Each upright pole of a trampoline's net enclosure needs padding, because a jumper can push the net out against it. This piece covers the pole's lower part. The pole is 38 mm in diameter, straight and vertical. Heights from the ground: a padded rim at 885 mm, on which the sleeve is to stand, and the next sleeve's lower end at 1,870 mm. The rim's edge stops 21 mm from the pole's axis. Customers push the sleeve on from the top by hand before the pole's upper half goes on. Nothing else holds it. Sun, rain and frost. 80,000 a year.

Soft, weatherproof and the same section all along: that is extruded polyethylene foam tube, cut to length. The polyethylene must be a UV-stabilised grade, as plain foam turns brittle in the sun and crumbles. There is no tooling beyond the extrusion die, and no seam to open.

The bore is 39 mm, 1 mm over the pole, so it slides on over its whole length without sticking. The length is 985 mm, which fills the space between the rim and the next sleeve and leaves no bare steel.

The outside is 62 mm, a wall of 11.5 mm. This also makes it stand where it should: the foam reaches 31 mm from the pole's axis and the rim stops at 21 mm, so the sleeve rests on the rim by about 10 mm and cannot slide down the pole. Both ends are cut square to sit flat.

The model, in FreeCAD:

```python
"""Lower sleeve, lying along X: X = 0 is its lower end, which stands on the rim 885 mm above the ground."""

import FreeCAD as App
import Part
from FreeCAD import Vector

TUBE = 45  # rails and legs
WALL = 1.5
RAIL_Z = 830
POLE = 38
SEAM_Z = 1870
FOAM = 62
FOAM_PLAY = 1
FOAM_WALL = (FOAM - POLE - FOAM_PLAY) / 2
SPRING_D = 25
CLOTH = 0.5
BED_Z = RAIL_Z + (TUBE - WALL) / 2
PAD_LAYER = 10
PAD_Z, PAD_T = BED_Z + SPRING_D / 2, 2 * (CLOTH + PAD_LAYER)
FOAM_Z = PAD_Z + PAD_T
LOWER_FOAM = SEAM_Z - FOAM_Z

origin = Vector(0, 0, 0)
axis = Vector(1, 0, 0)
outer = Part.makeCylinder(FOAM / 2, LOWER_FOAM, origin, axis)
bore = Part.makeCylinder(FOAM / 2 - FOAM_WALL, LOWER_FOAM, origin, axis)

result = outer.cut(bore)
Part.show(result)
```
